Please draw the sloping plate that closes the front of a welded titanium robot body. Datum is the top edge of its outer face.

The side walls stand 125 mm apart, and their front edges fall from the datum at 39° for about 144 mm before they end in a point. The top plate meets the datum edge from behind. An upright tube, 38 mm in diameter, passes through with its axis 13 mm ahead of the datum, measured level. A level support plate butts against the back, its underside 78 mm below the datum.

All these joints are welded. The tube carries the weapon, and a full hit pushes it sideways with 22.7 kN, which this plate shares with the top plate and the support. Mass is tight. One a year.

This plate ties the weapon's tube to both walls, so it has to reach all of its neighbours with gaps that a weld can fill. It is 3 mm titanium grade 2, the same metal as the rest of the body, and laser-cut flat.

It is 125 mm wide, to fit between the walls, and 132 mm long. Down a 39° slope that drops 83 mm, past the support's underside at 78 mm.

The tube crosses the slope as an ellipse, 38.2 mm wide with the play. A laser cuts square to the sheet, while the tube leans through it, so the ellipses on the two faces lie 3 x tan 39° = 2.4 mm apart. The notch covers both and the strip between them. It runs out through the top edge and ends 44 mm down the slope.

The model, in CadQuery:

```python
"""Nose plate. Flat: x runs down the slope. z = 0 is the back face, so the datum edge lies at x = 0, z = 3. The square-cut notch clears the upright tube on both faces."""

import math
import cadquery as cq

SHEET = 3
BODY_W = 131
INNER_W = BODY_W - 2 * SHEET
TOP_FRONT = 376
NOSE_ANGLE = 39
NOSE_L = 132
AXLE_X = 389
TUBE_D = 38
TUBE_PLAY = 0.2


def cos(degrees):
    return math.cos(math.radians(degrees))


def tan(degrees):
    return math.tan(math.radians(degrees))


r = (TUBE_D + TUBE_PLAY) / 2
near, shift = (AXLE_X - TOP_FRONT) / cos(NOSE_ANGLE), SHEET * tan(NOSE_ANGLE)
profile = (
    cq.Sketch()
    .push([(NOSE_L / 2, 0)])
    .rect(NOSE_L, INNER_W)
    .reset()
    .push([(near, 0), (near + shift, 0)])
    .ellipse(r / cos(NOSE_ANGLE), r, mode="s")
    .reset()
    .push([(near + shift / 2, 0)])
    .rect(shift, 2 * r, mode="s")
    .reset()
)
plate = cq.Workplane("XY").placeSketch(profile).extrude(SHEET)

result = plate
```
